On the 20 mm axle of a scaffold's drive wheel, a distance piece keeps the wheel's hub 8 mm from the inner ring of a 6004 bearing. The hub's face is flat out to 40 mm in diameter, the bearing's inner ring is 27 mm outside, and the piece turns inside a fixed housing bore of 36 mm. An end screw clamps ring, spacer and hub together with up to 9 kN, and a sideways shove at the wheel adds 0.9 kN; the place is dusty but dry, and 200 are needed a year.

A plain turned ring does this. It is 8 mm long, with both faces square, since any error there would tilt the clamped bearing ring.

The outside diameter is 26 mm. It bears on nearly the full face of the 27 mm inner ring but cannot touch the bearing's seal or outer ring, and 5 mm of air remains to the housing. The bore is 20.2 mm, so the ring slides over the ground bearing seat without marking it.

That leaves a section of 210 mm². Together 9.9 kN load it to 47 MPa, which free-cutting steel bears easily, and this steel turns and parts off cleanly from bar. The ring is tumbled and blackened, which protects it in a dry room without a thick coat that would change its length.

The model, in CadQuery:

```python
"""Wheel spacer."""

import cadquery as cq

PLATE = 5
WHEEL_W = 50
CHEEK_IN = 28
CHEEK_OUT = CHEEK_IN + PLATE
AXLE_D = 20
COLLAR_D = 26

SPACER_L, SPACER_BORE = CHEEK_OUT - WHEEL_W / 2, AXLE_D + 0.2

spacer = cq.Workplane("XY").circle(COLLAR_D / 2).circle(SPACER_BORE / 2).extrude(SPACER_L)

result = spacer
```
